- Job: hold the outer ring of a robot joint's main bearing in its housing, and carry the shaft seal that keeps the gear's grease in.
- Datum: the bearing's outer end face; distances run outward from it.
- Bearing: crossed rollers, 60 × 90 × 13 mm, with a split outer ring. Its width may fall slightly short of nominal.
- Housing (aluminium): a pocket 109 mm across. Its floor lies 0.3 mm behind the datum, its mouth 7.5 mm in front. The floor is free for threads between 90 and 109 mm diameter.
- Seal: 70 × 78 × 5 mm, on a 70 mm shaft.
- A turning disc, 100 mm across, begins 7.6 mm in front of the datum. Nothing may touch it.
- Load: a tilting moment of up to 200 N·m through the bearing.
- 1,500 a year.

The cover must press on the bearing and never on the housing, or a narrow bearing would stay loose. Its inner face is therefore flat: it meets the ring and stays 0.3 mm off the pocket's floor.

It is turned from 6061 aluminium, 108.9 mm across and 7 mm thick, which leaves 0.6 mm to the turning disc. The seal's seat, 78 mm across and 5 mm deep, opens toward the bearing. A 2 mm lip with a 72 mm bore stops the seal from walking out and clears the shaft by 1 mm all round.

Eight M4 screws stand on a 99 mm circle. Under a 200 N·m tilt the worst one takes 4 × 200/(8 × 0.099) = 1.0 kN, or 115 MPa in its 8.78 mm², which suits class 12.9. Counterbores 4.2 mm deep sink the 4 mm heads below the face, clear of the disc, and leave 2.8 mm of metal under them.

The part in FreeCAD (millimetres):

```python
"""Large bearing cover. The bearing's outer end face lies at z = -60, and outward is toward -z."""

import FreeCAD as App
import Part
from FreeCAD import Vector

GAP = 1  # turning gap between two links
LEAD_IN = 0.5

seam = 68.5
cover_d, cover_t, cover_pcd = 109, 7, 99
cover_screws = (8, 4, 12)
seal = (70, 78, 5)

z_face = GAP - seam
z_roller = z_face + LEAD_IN + cover_t

CLEAR = {2: 2.4, 2.5: 2.9, 3: 3.4, 4: 4.5, 5: 5.5, 6: 6.6, 8: 9}
CAP_HEAD = {2: 3.8, 2.5: 4.5, 3: 5.5, 4: 7, 5: 8.5, 6: 10}


def outline(*corners):
    """A face through corners (u, v) on the XZ plane."""
    points = [Vector(u, 0, v) for u, v in corners]
    return Part.Face(Part.makePolygon(points + points[:1]))


def cover_holes():
    """Counterbored screw holes, with the heads sunk into the outward face."""
    count, size, _ = cover_screws
    holes = []
    for k in range(count):
        place = App.Rotation(Vector(0, 0, 1), 360 * k / count).multVec(Vector(cover_pcd / 2, 0, z0))
        holes.append(Part.makeCylinder(CLEAR[size] / 2, cover_t, place))
        holes.append(Part.makeCylinder((CAP_HEAD[size] + 0.5) / 2, size + 0.2, place))
    return holes


z0, z1, r, lip = z_roller - cover_t, z_roller, cover_d / 2 - 0.05, seal[0] / 2 + 1
seal_r = seal[1] / 2
cover = outline(
    (lip, z0),
    (r, z0),
    (r, z1 - LEAD_IN),
    (r - LEAD_IN, z1),
    (seal_r + 0.3, z1),
    (seal_r, z1 - 0.3),
    (seal_r, z1 - seal[2]),
    (lip, z1 - seal[2]),
).revolve(Vector(0, 0, 0), Vector(0, 0, 1), 360)
for hole in cover_holes():
    cover = cover.cut(hole)

result = cover
Part.show(result)
```
